- This lever stands between a breaker's loaded cradle and the small shaft that trips it. It must cut the force on the shaft and let go reliably.
- Points are (height, depth from panel) in mm.
- Pivot: a fixed 4 mm pin at (59.5, 59).
- Cradle: its nose has its corner at (62.7, 66.2) and runs upwards from there, nearly parallel to the panel. It pushes to the front with up to 590 N.
- Trip shaft: 4 mm in diameter at (52.5, 71), with a notch 6 mm wide. Its round side props the lever; turned about 17°, it lets the lever through. The lever then swings 10.5° to free the nose.
- Return spring: 1.6 N, 3.7 mm inside and 4.5 mm outside, from (53, 54.5) to (53, 63.5).
- Room: 2.4 mm thick; depth 54.5 to 76.
- Greased, indoors; 60,000 a year.

The lever's proportions set the tripping effort. The nose's push passes about 4.2 mm from the pivot, while the shaft props the lever 13.9 mm from it. The shaft therefore feels 590 × 4.2 / 13.9 = 180 N, under a third of the load.

The ledge reaches 0.8 mm over the nose. The push is about 30° off the line to the pivot, far more than the friction angle of greased steel, so the nose drives the lever aside as soon as the shaft yields.

Both contacts are narrow edges that slide under load. I blank the lever from 2 mm 16MnCr5, shave these two edges, because blanking leaves them partly torn, then case harden it and tumble it smooth.

The face on the shaft is tangent to its round side. Above the contact the edge slopes away, so that the returning shaft pushes the tip out of its notch.

A peg, 2.8 mm wide and 2.5 mm long, sits inside the return spring and keeps it in place. The pivot hole is 4.1 mm in an 8.2 mm boss.

The part in build123d (millimetres):

```python
"""Latch. The cradle's nose pushes its ledge aside at about 30 degrees, unless the trip shaft props it."""

from contextlib import contextmanager
from build123d import *

FIT = 0.1
CUT = Mode.SUBTRACT
ROTOR = Vector(94, 28.5)
CASSETTE = (88, 52)
CASSETTE_TOP = ROTOR.Y + CASSETTE[1] / 2
RETURN_SPRING = (0.4, 4.5, 9)
PIN_D = 4
CRADLE_T = 2
LATCH_PIVOT = Vector(59.5, 59)
TRIP_AXIS = Vector(52.5, 71)
NOSE = Vector(62.7, 66.2)
LEDGE = 0.8
LEDGE_ANGLE = 3
PROP_ANGLE = 30
SHAFT_D = 4
LATCH_SEAT = Vector(53, CASSETTE_TOP)
BOSS_D = 8.2


def polar(r, angle):
    return Vector(r, 0).rotate(Axis.Z, angle)


@contextmanager
def extruded(start, end, mode=Mode.ADD, plane=Plane.XY, taper=0):
    """Extrudes the sketch that is drawn inside it from one level over the plane to another."""
    with BuildSketch(mode=Mode.PRIVATE) as sketch:
        yield sketch
    solids = extrude(sketch.sketch, abs(end - start), dir=(0, 0, 1), mode=Mode.PRIVATE).solids()
    if taper:
        solids = [s.draft(s.faces().filter_by(Plane.XY, reverse=True), Plane.XY, taper) for s in solids]
    add([plane.offset(start).location * (s if end > start else s.mirror(Plane.XY)) for s in solids], mode=mode)


def discs(d, *centres, mode=Mode.ADD):
    with Locations(*centres):
        Circle(d / 2, mode=mode)


def outline(*points, r=0, mode=Mode.ADD):
    with BuildSketch(mode=Mode.PRIVATE) as shape:
        Polygon(*points, align=None)
        if r:
            fillet(shape.vertices(), r)
    add(shape.sketch, mode=mode)


def both(x):
    return -x, x


prop = TRIP_AXIS + polar(SHAFT_D / 2, PROP_ANGLE)
x, y = LATCH_SEAT.X, LATCH_SEAT.Y + RETURN_SPRING[2]
with BuildPart() as latch:
    with extruded(*both(CRADLE_T / 2)):
        outline(prop, prop + polar(2.5, PROP_ANGLE + 90), (56, 75.3), NOSE + (0, 1.8), NOSE + polar(LEDGE, LEDGE_ANGLE),
                NOSE - polar(0.4, LEDGE_ANGLE), LATCH_PIVOT + (3.6, 1.5), LATCH_PIVOT, (x + 3.2, y), (x + 1.4, y),
                (x + 1.4, y - 2.5), (x - 1.4, y - 2.5), (x - 1.4, y), (x - 2.1, y), (x - 1.4, y + 2.6), (57, y + 3.5),
                prop + polar(2.8, PROP_ANGLE - 20))  # sloped, so that the returning shaft pushes the tip out
        discs(BOSS_D, LATCH_PIVOT)
        discs(PIN_D + FIT, LATCH_PIVOT, mode=CUT)

result = latch.part
```
